At each end of a triple scissor lift, one lower roller runs close beside the base frame. This part is its floor, and at one end it also holds the sensor that stops the lift at the top.

Requirements, from the inner faces of the end tube and the front tube:
- It bridges the 1,770 mm from the front tube to a 10 mm hinge plate, level with its top.
- The 70 mm roller runs 22 to 66 mm from the end tube, and from 44 to 669 mm along. It carries up to 8.5 kN.
- A guide strip is welded on at 2 to 22 mm, a landing block for 16 kN at 66 to 86 mm, from 1,363 to 1,483 mm along.
- The sensor is 44 mm long and 40 mm wide, detects at up to 15 mm, and takes two M4 screws 24 mm apart along the track. It must see the roller at the end of its way without being hit.
- The same part should fit both ends; 60 a year.

Landing block and roller both sit near the end tube, so a strip 120 mm wide is enough: the block ends at 86 mm and 34 mm stay for its weld. The piece is 1,770 mm long and 10 mm thick, to meet the hinge plate level. It rests on concrete, so S235 will do, laser-cut and welded to the tubes around it.

The sensor's two M4 threads lie on the centreline at 717 and 741 mm. That puts its front face at 707 mm. The roller's rim comes to 669 + 35 = 704 mm, so 3 mm remain: well within the sensing range, and no contact.

Threads on the centreline fit either end of the lift, so both tracks are alike and one pair stays empty. The threads are cut after the laser and masked for painting.

CAD program (CadQuery, mm):

```python
"""End track. The origin is in the middle of its underside; x runs along it, away from the front tube.
TRACK_Y and LIMIT_Y count the same way, but from the middle of the base frame."""

import cadquery as cq

BASE_W = 2050
TUBE_W = 40
TRACK_T = 10
END_TRACK_W = 120
PIVOT_PLATE_W = 200
LIMIT_Y = -256
LIMIT_SCREWS = 24
BOTH = (-1, 1)

TRACK_L = BASE_W - 2 * TUBE_W - PIVOT_PLATE_W
TRACK_Y = -PIVOT_PLATE_W / 2


def make_end_track():
    return (
        cq.Workplane("XY")
        .rect(TRACK_L, END_TRACK_W)
        .pushPoints([(LIMIT_Y - TRACK_Y + s * LIMIT_SCREWS / 2, 0) for s in BOTH])
        .circle(4 / 2)
        .extrude(TRACK_T)
    )


result = make_end_track()
```
